Each digit of an air-driven glove has its own shut-off valve, turned by hand. You are designing its housing.

Datum: where the air line crosses the plug's axis. Air runs along y, the plug stands along z.

- Air tubes on both sides: 6 mm outside, 3.5 mm bore, silicone, pushed on.
- Rubber liner: 5.8 mm across at the datum, tapered 0.6° a side, with two keys along x, 6.8 mm over all and 1.2 mm wide, from z = -2.7 up.
- Plug: a 4.4 mm stem passes right through and is headed over at z = -5.2. Its hub rests at z = 5.55. Two opposite 135° pockets in its underside, 1.9 mm deep, from 3.0 to 4.5 mm radius, start at -22.5° from x when open.

The plug must turn exactly 90°, open to shut, and stop there against 0.3 N m. Air is at 90 kPa or 35 kPa suction. 150,000 a year.

A 135° pocket that may turn 90° needs a stop 45° wide, so two 45° lugs stand on the rim, 1.7 mm high. At 0.3 N m each takes 41 N and bends at its root with about 25 MPa. That calls for a tough plastic, and PA6 also moulds well at this size.

The barrel is 8.6 mm across, which leaves 1.4 mm of wall round the liner, and under 1 mm at its keys. Two keyways stop the liner from turning with the plug. A 1 mm floor with a 4.6 mm hole lets the stem through and gives its head something to bear on.

The barbs are 6 mm long with a 4.5 mm crest, so they stretch the 3.5 mm tube by over a quarter. The tubes butt on 6 mm shoulders. The airway is 2 mm at the plug and opens outward, so its core pins draw.

CAD program (CadQuery, mm):

```python
"""Valve body. The air runs along y; the two lugs on its rim stop the plug open and shut."""

import math
import cadquery as cq

DRAFT = 1
PLAY = 0.2
TUBE_D = 6
BARB_L, BARB_D, BARB_CREST, BARB_TIP, AIRWAY = 6, 4.1, 4.5, 3.8, 2
BARB_NOSE, BARB_BACK = 2.5, 0.7
VALVE_D = 8.6
VALVE_BELOW = 5
VALVE_ABOVE = 5.5
VALVE_SHOULDER = 4.6
VALVE_BORE, VALVE_FLOOR, PLUG_TAPER, LUG_H, LUG_ANGLE = 5.8, 1, 0.6, 1.7, 45
LINER_L = 5.4
LINER_KEY = (6.8, 1.2)
PLUG_D = 4.4


def turned(points):
    """A round body about z, from its (radius, z) outline."""
    return cq.Workplane("XZ").polyline(points).close().revolve(360, (0, 0), (0, 1))


def barb_outline(start):
    crest = BARB_L - BARB_NOSE
    return [(d / 2, start + z) for d, z in ((BARB_CREST, 0), (BARB_D, BARB_BACK), (BARB_D, crest - BARB_BACK), (BARB_CREST, crest), (BARB_TIP, BARB_L))]


def barb(shoulder):
    """A spigot along z: a shoulder of the tube's size, then the barb."""
    return turned([(0, 0), (TUBE_D / 2, 0), (TUBE_D / 2, shoulder), *barb_outline(shoulder), (0, shoulder + BARB_L)])


def cone(d, start, end, draft=DRAFT):
    """A boss that is d across at start, and narrows toward end."""
    return turned([(0, start), (d / 2, start), (d / 2 - abs(end - start) * math.tan(math.radians(draft)), end), (0, end)])


def airway(mouth):
    """The drafted core pin of a moulded barb, from its mouth inward."""
    inner, outer = AIRWAY / 2, AIRWAY / 2 + mouth * math.tan(math.radians(PLUG_TAPER))
    return turned([(0, 0), (inner, 0), (outer, mouth), (0, mouth)])


ALONG_Y = -90
AGAINST_Y = 90


def polar(r, angle):
    return r * math.cos(math.radians(angle)), r * math.sin(math.radians(angle))


def sector(inner, outer, start, sweep):
    middle, end = start + sweep / 2, start + sweep
    return (
        cq.Workplane("XY", origin=(0, 0, VALVE_ABOVE))
        .moveTo(*polar(inner, start))
        .lineTo(*polar(outer, start))
        .threePointArc(polar(outer, middle), polar(outer, end))
        .lineTo(*polar(inner, end))
        .threePointArc(polar(inner, middle), polar(inner, start))
        .close()
    )


def tapered(d, low, high):
    """The outline's two points on a valve cone that is d across at the airway."""
    return [(d / 2 + z * math.tan(math.radians(PLUG_TAPER)), z) for z in (low, high)]


def valve_bore():
    """The liner's seat, with a lead-in, two keyways and the plug's hole in the floor."""
    floor, hole = VALVE_FLOOR - VALVE_BELOW, PLUG_D / 2 + PLAY / 2
    seat = tapered(VALVE_BORE, floor, VALVE_ABOVE - PLAY)
    bore = turned([(0, -VALVE_BELOW), (hole, -VALVE_BELOW), (hole, floor), *seat, (seat[1][0] + PLAY, VALVE_ABOVE), (0, VALVE_ABOVE)])
    key_h = VALVE_ABOVE + LINER_L / 2
    widening = 2 * key_h * math.tan(math.radians(PLUG_TAPER))
    keyways = (
        cq.Workplane("XY", origin=(0, 0, -LINER_L / 2))
        .rect(*LINER_KEY)
        .workplane(offset=key_h)
        .rect(LINER_KEY[0] + widening, LINER_KEY[1] + widening)
        .loft()
    )
    return bore.union(keyways)


body = cone(VALVE_D, 0, VALVE_ABOVE).union(cone(VALVE_D, 0, -VALVE_BELOW))
for side in (ALONG_Y, AGAINST_Y):
    body = body.union(barb(VALVE_SHOULDER).rotate((0, 0, 0), (1, 0, 0), side))
for middle in (90, 270):
    body = body.union(sector(VALVE_BORE / 2 + 0.3, VALVE_D / 2 - 0.12, middle - LUG_ANGLE / 2, LUG_ANGLE).extrude(LUG_H))
body = body.cut(valve_bore())
for side in (ALONG_Y, AGAINST_Y):
    body = body.cut(airway(VALVE_SHOULDER + BARB_L).rotate((0, 0, 0), (1, 0, 0), side))

result = body
```
